Please design the front half-shell of a round robot. It gives way 4 mm rearward on contact and works two switches. Origin on the floor at the centre; y rear, z up, in mm.

- Strip below: top at z 25; six 2.2 screws come up at radius 153, at 5.5°, 39° and 66° forward of each side.
- Rubber band on that strip: radius 160. It must touch first.
- Deck: edge radius 148, top z 74.5. Top panel: radius 137, top z 77. Rear wall starts at y 2.5.
- Window: 90 wide, z 29 to 67, 1.8 thick, flush, with hooks top and bottom at x 0 and ±28.
- Springs: 6 across, x ±58, z 40, from y −124, 16.5 long at rest.
- Switch levers: tips at x ±75, y −133.1, z 38; they trip after 1.5 mm.

A chair leg pushes 100 N at (70, −142, 48). Yearly need: 100,000.

At full travel something solid must take 100 N, and it shouldn't be the springs or switches. Ribs inside the top, at x ±14 and ±60, land on the deck's edge after about 4.1 mm; a pair at ±100 stands 0.4 mm further off.

The wall is 2.5 mm of PC-ABS, tough enough for knocks. It leans in from radius 158.6 to 157, and a raised band adds 0.7, still inside the rubber's 160. The top rim slides over the deck. Its inner edge at radius 143 leaves 6 mm to the panel, and 2 when pushed in. The ends stop at y −2, so 0.5 mm remains to the rear wall at full travel.

Pads stand 0.3 mm off the levers, which trip at 1.8 mm of travel. Crossed ribs seat the springs. The window lies in a rebate with a ledge all round except at its hooks, so a push on it can't drive it through.

It is injection moulded. One straight slide forms the inside above the screw bosses, another the window's opening.

CAD program (CadQuery, mm):

```python
"""Bumper."""

import math
import cadquery as cq

WALL = 2.5  # shells
THIN = 2  # inner housings and covers
DRAFT = 0.6  # degrees
SMALL_BOSS = 5
SMALL_PILOT = 1.75
SIDES = (-1, 1)  # the robot's right, then its left
RADIUS = 160
TOP = 77
SPLIT = 2.5  # where the rear wall begins
DECK, DECK_R = 69.5, 148
PANEL_LOW = 74.8
BUMP = 4
BUMPER_END = SPLIT - BUMP - 0.5
BUMPER_LOW, BUMPER_R, BUMPER_TOP_R, BUMPER_RIM_R = 25, 158.6, 157, 143
BULGE, BULGE_Z, BULGE_X = 0.7, (28, 70), 52  # the raised band either side of the window
STRIP_SCREWS = [(153 * math.cos(math.radians(a)), -153 * math.sin(math.radians(a))) for a in (5.5, 39, 66, 114, 141, 174.5)]
BUMPER_BOSS_TOP, BUMPER_STOPS = 34, (14, 60, 100)
SILL_X, SILL_R, SILL_TOP = 55, 151.5, 27.2  # the rib under the window
WINDOW_W, WINDOW_Z, WINDOW_R = 90, (29, 67), 3
WINDOW_T, WINDOW_LEDGE, WINDOW_BARBS = 1.8, 2.5, (-28, 0, 28)
RETURN_X, RETURN_Y, RETURN_Z, RETURN_D = 58, (-140.5, -124), 40, 6  # return springs
FEELER, FEELER_Z, FEELER_GAP = (72, -121.5), 35, 0.3  # bumper switches: on after 1.8 of the bumper's 4
SWITCH_T = 5.8
LEVER_HINGE = (-5.4, 5.3)
LEVER_L = 10.8
LEVER_LIFT = 35
FAR = 200


def turned(points):
    """A profile (r, z) turned about the upright axis."""
    return cq.Workplane("XZ").polyline(points).close().revolve(360, (0, 0, 0), (0, 1, 0))


def block(x0, x1, z0, z1, start, end, draft=DRAFT):
    """A rectangle in (x, z), drawn between two depths in -y; it narrows on the way by the draft."""
    return (
        cq.Workplane("XZ", origin=((x0 + x1) / 2, -start, (z0 + z1) / 2))
        .rect(x1 - x0, z1 - z0)
        .extrude(end - start, taper=draft)
    )


def patch(at, w, h, start, end, draft=DRAFT):
    return block(at[0] - w / 2, at[0] + w / 2, at[1] - h / 2, at[1] + h / 2, start, end, draft)


def bumper_r(z):
    return BUMPER_R + (BUMPER_TOP_R - BUMPER_R) * (z - BUMPER_LOW) / (TOP - BUMPER_LOW)


def bumper_skin(inset, z0=BUMPER_LOW, z1=TOP):
    return turned([(0, z0), (bumper_r(z0) - inset, z0), (bumper_r(z1) - inset, z1), (0, z1)])


def bumper_room():
    r = bumper_r(PANEL_LOW) - WALL
    return turned([(0, BUMPER_LOW), (BUMPER_R - WALL, BUMPER_LOW), (r, PANEL_LOW - 0.5), (DECK_R + BUMP, PANEL_LOW - 0.25), (BUMPER_RIM_R, PANEL_LOW + 0.2), (0, PANEL_LOW + 0.2)])


def window_plan(grow=0):
    return (
        cq.Sketch()
        .rect(WINDOW_W + 2 * grow, WINDOW_Z[1] - WINDOW_Z[0] + 2 * grow)
        .vertices()
        .fillet(WINDOW_R + grow)
    )


def window_cutter(grow):
    return (
        cq.Workplane("XZ", origin=(0, -RADIUS - 1, sum(WINDOW_Z) / 2))
        .placeSketch(window_plan(grow))
        .extrude(-17, taper=0.5)
    )


def lever_tip(pressed):
    """How far a microswitch's lever stands from the mounting holes."""
    return LEVER_HINGE[1] + LEVER_L * math.sin(math.radians(LEVER_LIFT - pressed)) + 0.15


low, high = BULGE_Z
bulge = turned([(0, low), (bumper_r(low) + BULGE, low), (bumper_r(high) + BULGE, high), (bumper_r(high + 1.5) - 0.05, high + 1.5), (0, high + 1.5)])
bulge = bulge.cut(
    cq.Workplane("XY", origin=(0, 0, low - 1))
    .polyline([(-BULGE_X - 8, -RADIUS + 10.5), (0, -FAR), (BULGE_X + 8, -RADIUS + 10.5), (BULGE_X - 8, -RADIUS + 12), (-BULGE_X + 8, -RADIUS + 12)])
    .close()
    .extrude(TOP - low + 1, taper=-1.8)
)
bumper = (
    turned([(0, BUMPER_LOW), (bumper_r(low), BUMPER_LOW), (bumper_r(low), low), (BUMPER_TOP_R, TOP), (0, TOP)])
    .edges(">Z")
    .fillet(2)
    .union(bulge)
    .cut(bumper_room())
    .cut(cq.Workplane("XY", origin=(0, 0, PANEL_LOW)).circle(BUMPER_RIM_R).extrude(TOP - PANEL_LOW))
)
front_half = (
    cq.Workplane("XY", origin=(0, (BUMPER_END - FAR) / 2, BUMPER_LOW))
    .rect(2 * FAR, BUMPER_END + FAR)
    .extrude(TOP + 1 - BUMPER_LOW, taper=DRAFT)
)
bumper = bumper.intersect(front_half)

inside = cq.Workplane("XY")
for x, y in STRIP_SCREWS:
    inside = inside.union(
        cq.Workplane("XY", origin=(x * 1.015, y * 1.015, BUMPER_BOSS_TOP))
        .slot2D(0.03 * math.hypot(x, y) + SMALL_BOSS, SMALL_BOSS, math.degrees(math.atan2(y, x)))
        .extrude(BUMPER_LOW - BUMPER_BOSS_TOP, taper=DRAFT)
    )
for x in (-RETURN_X, RETURN_X):  # spring seats
    inside = (
        inside.union(patch((x, RETURN_Z), 8, 2.2, RADIUS, -RETURN_Y[0]))
        .union(patch((x, RETURN_Z), 2.2, 8, RADIUS, -RETURN_Y[0]))
        .union(patch((x, RETURN_Z), 1.6, RETURN_D - 1.6, -RETURN_Y[0], -RETURN_Y[0] - 3, 3))
    )
for side in SIDES:  # press the switches
    inside = inside.union(patch((side * FEELER[0], FEELER_Z + SWITCH_T / 2), 12, 2.6, RADIUS, -FEELER[1] + lever_tip(0) + FEELER_GAP))
for x in BUMPER_STOPS:  # meet the deck's edge at full travel, so that a knock doesn't twist the strip
    stop = block(x, x + THIN, DECK + 0.2, PANEL_LOW + 0.5, RADIUS, math.sqrt(DECK_R**2 - x**2) + BUMP + 0.05)
    inside = inside.union(stop).union(stop.mirror("YZ"))
bumper = bumper.union(inside.intersect(bumper_skin(1.5)))

sill = turned([(SILL_R, BUMPER_LOW), (BUMPER_R - 1, BUMPER_LOW), (BUMPER_R - 1, SILL_TOP + 0.2), (SILL_R + 0.1, SILL_TOP)])
sill = sill.intersect(
    cq.Workplane("XY", origin=(0, -FAR / 2, BUMPER_LOW))
    .rect(2 * SILL_X, FAR)
    .extrude(TOP - BUMPER_LOW, taper=DRAFT)
)
bumper = bumper.union(sill)

# the window's frame
frame = bumper_skin(1.5).cut(bumper_skin(WINDOW_T + THIN))
frame = frame.intersect(block(-WINDOW_W / 2 - THIN, WINDOW_W / 2 + THIN, SILL_TOP - 1, WINDOW_Z[1] + THIN, RADIUS + 1, RADIUS - 16, 0))
bumper = bumper.union(frame)

# blind holes for thread-forming screws, SMALL_PILOT across at half their depth
pilot_depth = BUMPER_BOSS_TOP - 1.2 - BUMPER_LOW
bumper = bumper.cut(
    cq.Workplane("XY", origin=(0, 0, BUMPER_LOW))
    .pushPoints(STRIP_SCREWS)
    .circle((SMALL_PILOT + pilot_depth * math.tan(math.radians(DRAFT))) / 2)
    .extrude(pilot_depth, taper=DRAFT)
)

bumper = bumper.cut(window_cutter(0.3).cut(bumper_skin(WINDOW_T)))  # the window's rebate
bumper = bumper.cut(window_cutter(-WINDOW_LEDGE))  # leaves a ledge all round
for x in WINDOW_BARBS:
    bumper = bumper.cut(block(x - 3.5, x + 3.5, WINDOW_Z[0] - 0.22, WINDOW_Z[1] + 0.22, RADIUS + 1, RADIUS - 16, 0.5))
    bumper = bumper.cut(
        block(x - 3.6, x + 3.6, SILL_TOP + 0.3, WINDOW_Z[1] + 3, RADIUS, RADIUS - 16, 0).intersect(bumper_skin(WALL))
    )

result = bumper
```
